Two ball bearings, 15 x 24 x 5 mm, carry a hand-turned shaft in a robot's arm. Their facing sides are 19 mm apart in a 24 mm bore. This part keeps the outer rings apart and stops them leaving the bore.

Distances are from its inner end, the one deeper in the arm:

- At 6.5 mm an M5 screw crosses the bore's upper edge, its axis 13.4 mm from the shaft's. A small set screw presses from the front at the same distance.
- At 13.5 mm a 6 mm brass pad comes in from behind and must reach the shaft.
- At 15 mm a 3 mm clamp screw comes in from above and must reach the shaft.

The outer rings begin at 18.5 mm diameter; the inner rings turn. Load: the bearing preload, plus 50 N if someone pulls the head along the arm. Oil mist. One per machine, 200 a year.

A ring between the outer rings does the job, turned from stainless 303 so that it doesn't rust in a bore that is seldom opened. It is 19 mm long and 23.94 mm outside, a sliding fit.

The bore is 18 mm, which clears the 15 mm shaft. At the ends it opens to 21 mm, so the faces touch only the outer rings.

The M5 screw passes 10.9 mm from the axis at its nearest. A groove 5.1 mm wide and 21.7 mm in diameter lets it lie there as a key, which holds the ring along the bore. The wall left under the groove is 1.85 mm, ample for 50 N. The set screw presses on the groove's floor, where its mark can't jam the ring in the bore.

Two cross holes, 6.5 and 3.4 mm, let the pad and the clamp screw through to the shaft.

The model, in build123d:

```python
"""Turnover spacer. Z runs along the shaft, out of the arm; the inner end is at z = 73. -X is up and +Y is behind."""

from math import radians, tan
from build123d import *

def both(half, middle=0):
    return middle - half, middle + half


B6802 = (15, 24, 5)
ARM_X = (46, 97)
TURN_Z = 163
TURN_SEAT_X = 68
COTTER = (79.5, 176.4)
SPACER_GROOVE = 21.7
DRAG_AT = (86.5, TURN_Z)
DRAG_NOSE = 6
THUMB_X = 88
AXES = {"X": Vector(1, 0, 0), "Y": Vector(0, 1, 0), "Z": Vector(0, 0, 1)}
PLANES = {"X": Plane.YZ, "Y": Plane.XZ, "Z": Plane.XY}


def outline(*corners):
    """A sketch through corners (a, b), each rounded if it has a radius: (a, b, r)."""
    with BuildSketch() as sketch:
        with BuildLine():
            Polyline(*[c[:2] for c in corners], close=True)
        make_face()
        for a, b, r in (c for c in corners if len(c) == 3 and c[2]):
            fillet(sketch.vertices().sort_by_distance((a, b, 0))[0], r)
    return sketch.sketch


def turned(*corners, mode=Mode.ADD):
    """Revolves a half section (radius, z) about Z."""
    revolve(Plane.XZ * outline(*corners), Axis.Z, mode=mode)


def on(side, level, *points):
    """Places on the face that looks toward side, each with its z pointing out of the piece."""
    plane, out = PLANES[side[1]], AXES[side[1]] * (1 if side[0] == "+" else -1)
    return [Plane(plane.from_local_coords(p) + AXES[side[1]] * level, plane.x_dir, out).location for p in points]


def sink(places, *steps):
    """Round holes, by their (diameter, depth) from the mouth inward."""
    corners = [(0, 0), *[(d / 2, -depth) for d, depth in steps]]
    if steps[-1][0]:
        corners.append((0, -steps[-1][1]))
    cutter = Solid.revolve(Face(Wire.make_polygon([(r, 0, z) for r, z in corners])), 360, Axis.Z)
    add([place * cutter for place in places], mode=Mode.SUBTRACT)


def point_of(d, depth):
    return (0, depth + d / 2 / tan(radians(70)))


def hole(places, d, depth, blind=False):
    sink(places, (d, 0), (d, depth), *[point_of(d, depth)] * blind)


TURN_SPACER_X = (TURN_SEAT_X + B6802[2], ARM_X[1] - B6802[2])

r, bore, (left, right), (a, b) = B6802[1] / 2 - 0.03, 9, TURN_SPACER_X, both(2.55, COTTER[0])
with BuildPart() as part:
    turned((bore, left + 1.5), (bore + 1.5, left), (r - 0.3, left), (r, left + 0.3), (r, a), (SPACER_GROOVE / 2, a), (SPACER_GROOVE / 2, b), (r, b),
           (r, right - 0.3), (r - 0.3, right), (bore + 1.5, right), (bore, right - 1.5))
    hole(on("-X", -r, (0, THUMB_X)), 3.4, 5)
    hole(on("+Y", r, (0, DRAG_AT[0])), DRAG_NOSE + 0.5, 5)

result = part.part
```
